- Base of a unit that joins needle seat, valve, metering pump and needle tower.
- Datum: x from the instrument's middle, y back from its front, z up from the bench.
- Chassis: z = 10; M3 at (8, 85), (8, 150), (147, 158); 8 mm holes under the valve's four bracket feet, as room for nuts.
- Leak pan: ends at y = 63.5; the head of one of its screws, 5.5 wide and 2.4 high, stands on the chassis at (98, 75).
- Leak sensor's lead: runs back at x = 88, z = 35, through a grommet for a 10 mm hole.
- Seat: on z = 43.5 at (10, 42), 13 pilot, M3 at (17, 55.5); pressed down with 29 N.
- Valve: 32 body along y at x = 42, z = 39; bracket feet at (63, 80), (73, 80), (33, 99.5), (85, 99.5).
- Pump: underside z = 85, M3 from below at (118, 82), (118, 102).
- Tower: side face x = 90; M3 at (y, z) = (73, 74), (99, 76), (84, 99); 3 mm dowels at (81, 75), (99, 98).
- Tower's lower plate: underside z = 57, M3 at (67, 72).
- Circuit board standoffs: (12, 169.5), (132, 169.5).
- Also on the seat's level: flap bracket, M3 at (6.5, 57); guard, M3 at (7, 22), (15, 22).
- Room: x = -2 to 158, y = 15 to 187.
- 3,000 yearly.

Seat and tower must stay in line while the needle presses, so both belong on one piece. Folded 1.5 mm galvanised sheet gives every level from a single blank, with no welding.

A floor and a front wall at y = 64 form the base. From the wall fold the seat's deck forwards, the pump's shelf backwards and an upright tab for the tower. The wall is cut away round the valve.

The seat's 29 N act 22 mm in front of the wall. At the deck's screw holes the moment is 29 × 14 = 406 N mm on 14.6 mm of width, or 74 MPa, which this steel bears.

The tower's tab has one round dowel hole and one slot pointing at it. The first locates the tower and the second only sets its angle, so hole spacing cannot jam it. A second tab at z = 57 is screwed under the tower's lower plate, so the needle's force cannot lean the tower on one fold. Holes in the floor let a driver reach the screws above.

CAD program (CadQuery, mm):

```python
"""Sampling frame."""

import math
import cadquery as cq

PAN_SCREWS = [(x, 75) for x in (-120, -20, 98)]
LEAK_LEAD_HOLE = (88, 35)
LEAK_LEAD_D = 10
FRAME_SHEET = 1.5
CLINCH = 4.2  # hole for self-clinching nuts and standoffs, M2.5 and M3
FLOOR = 10
UNIT_X, UNIT_Y, SHELF, SHELF_END = (-1, 154), (64, 186), 85, 112
UNIT_SCREWS = [(8, 85), (8, 150), (147, 158)]
UNIT_BOARD = (72, 169.5)
UNIT_HOLES = [(-60, 0), (60, 0)]
TOWER_X = (33, 90)
TOWER_SCREWS = [(73, 74), (99, 76), (84, 99)]
TOWER_DOWELS = [(81, 75), (99, 98)]
BRACKET_Z = 57
DOWEL_SLOT = (4.5, 3.1)  # the first dowel locates the tower; the second clocks it, in a slot of the frame that points at the first
DOWEL_LINE = math.degrees(math.atan2(TOWER_DOWELS[1][1] - TOWER_DOWELS[0][1], TOWER_DOWELS[1][0] - TOWER_DOWELS[0][0]))
STAY_X, STAY_SCREW, STAY_ACCESS = (62.5, 75.5), (67, 72), 6  # a tab of the frame is screwed under the tower's lower plate, so that the tower cannot lean under the seat's force
NEEDLE = (10, 42)
SEAT_DECK = 43.5
SEAT_SCREW = (17, 55.5)
SEAT_PILOT = 13
FLAP_BRACKET_SCREW = (6.5, 57)
SHIELD = (11, 21.5)
GUARD_FOOT_SCREWS = [(SHIELD[0] + side * 4, 22) for side in (-1, 1)]
DECK_FRONT = 16.5
PUMP = (118, 104)
BARREL_FEET = (82, 102)
VALVE = (42, 39)
VALVE_D = 32
VALVE_FEET = [(63, 80), (73, 80)]
VALVE_MOTOR_FEET = [(33, 99.5), (85, 99.5)]


def shifted(points, by):
    return [(u + by[0], v + by[1]) for u, v in points]


def sheet(plane, origin, points, t):
    """A flat wall, drawn on its outer face; the workplane stays there for the holes."""
    return cq.Workplane(plane, origin=origin).polyline(points).close().extrude(-t)


def fold(plane, start, end, corner, legs, t):
    """A square bend of inside radius t along the plane's normal; corner is the sharp outer corner, legs the ways its two walls run."""
    (a, b), m = legs, math.sqrt(0.5)
    u, v = corner[0] + 2 * t * a, corner[1] + 2 * t * b
    return (
        cq.Workplane(plane)
        .workplane(offset=start)
        .moveTo(u - 2 * t * a, v)
        .threePointArc((u - 2 * t * m * a, v - 2 * t * m * b), (u, v - 2 * t * b))
        .lineTo(u, v - t * b)
        .threePointArc((u - t * m * a, v - t * m * b), (u - t * a, v))
        .close()
        .extrude(end - start)
    )


BARREL_SCREWS = [(PUMP[0], y) for y in BARREL_FEET]


def make_sampling_frame():
    t, (x0, x1), (y0, y1) = FRAME_SHEET, UNIT_X, UNIT_Y
    tall, tab = TOWER_X[1] + 2 * t, 22

    floor = (
        sheet("XY", (0, 0, FLOOR + t), [(x0, y0 + 2 * t), (x1, y0 + 2 * t), (x1, y1), (x0, y1)], t)
        .pushPoints(UNIT_SCREWS).hole(3.4)
        .pushPoints(BARREL_SCREWS + PAN_SCREWS[2:]).hole(8)
        .pushPoints([STAY_SCREW]).hole(STAY_ACCESS)
        .pushPoints(VALVE_FEET + VALVE_MOTOR_FEET + shifted(UNIT_HOLES, UNIT_BOARD)).hole(CLINCH)
    )

    wall = (
        sheet("XZ", (0, y0, 0), [
            (x0, FLOOR + 2 * t), (x1, FLOOR + 2 * t), (x1, SHELF - 2 * t), (tall, SHELF - 2 * t),
            (tall, BRACKET_Z - 2 * t), (VALVE[0], BRACKET_Z - 2 * t), (VALVE[0], 36), (tab, 36),
            (tab, SEAT_DECK - 2 * t), (x0, SEAT_DECK - 2 * t),
        ], t)
        .pushPoints([VALVE]).hole(VALVE_D + 1)
        .moveTo(VALVE[0] - 5, VALVE[1]).rect(VALVE_D / 2 + 3, 60 - VALVE[1], centered=False).cutBlind(-t)
        .pushPoints([LEAK_LEAD_HOLE]).hole(LEAK_LEAD_D)  # way for the leak sensor's lead
    )

    shelf = (
        sheet("XY", (0, 0, SHELF), [(tall, y0 + 2 * t), (x1, y0 + 2 * t), (x1, SHELF_END), (105, SHELF_END), (tall, 98)], t)
        .edges("|Z and (not <Y)").fillet(2)
        .pushPoints(BARREL_SCREWS).hole(3.4)
    )

    tower_plate = (
        sheet("YZ", (TOWER_X[1] + t, 0, 0), [
            (y0 + 2 * t, 58), (72, 58), (82, 70), (105, 70), (105, 105),
            (78, 105), (78, 82), (74.5, 78.5), (y0 + 2 * t, 78.5),
        ], t)
        .edges("|X").edges(cq.selectors.BoxSelector((TOWER_X[1] - 1, 71, 57), (tall, 83, 71))).fillet(1)
        .edges("|X and (>Y or >Z)").fillet(2)
        .pushPoints(TOWER_SCREWS).hole(3.4)
        .pushPoints(TOWER_DOWELS[:1]).hole(3)
        .pushPoints(TOWER_DOWELS[1:]).slot2D(*DOWEL_SLOT, DOWEL_LINE).cutBlind(-t)
    )

    deck = (
        sheet("XY", (0, 0, SEAT_DECK), [(x0, y0 - t), (x0, DECK_FRONT), (tab - 2, DECK_FRONT), (tab - 2, 30), (tab, 35), (tab, y0 - t)], t)
        .edges("|Z and (not >Y)").fillet(4)
        .pushPoints([NEEDLE]).hole(SEAT_PILOT + 0.1)
        .pushPoints([SEAT_SCREW, FLAP_BRACKET_SCREW] + GUARD_FOOT_SCREWS).hole(CLINCH)
    )

    stay_end = STAY_SCREW[1] + 4.5
    stay = (
        sheet("XY", (0, 0, BRACKET_Z), [(STAY_X[0], y0 + 2 * t), (STAY_X[1], y0 + 2 * t), (STAY_X[1], stay_end), (STAY_X[0], stay_end)], t)
        .edges("|Z and >Y").fillet(2)
        .pushPoints([STAY_SCREW]).hole(3.4)
    )

    return (
        floor
        .union(fold("YZ", x0, x1, (y0, FLOOR), (1, 1), t))
        .union(wall)
        .union(fold("YZ", tall, x1, (y0, SHELF), (1, -1), t))
        .union(shelf)
        .union(fold("XY", 58, 78.5, (TOWER_X[1], y0), (1, 1), t))
        .union(tower_plate)
        .union(fold("YZ", x0, tab, (y0 + t, SEAT_DECK), (-1, -1), t))
        .union(deck)
        .union(fold("YZ", *STAY_X, (y0, BRACKET_Z), (1, -1), t))
        .union(stay)
    )


result = make_sampling_frame()
```
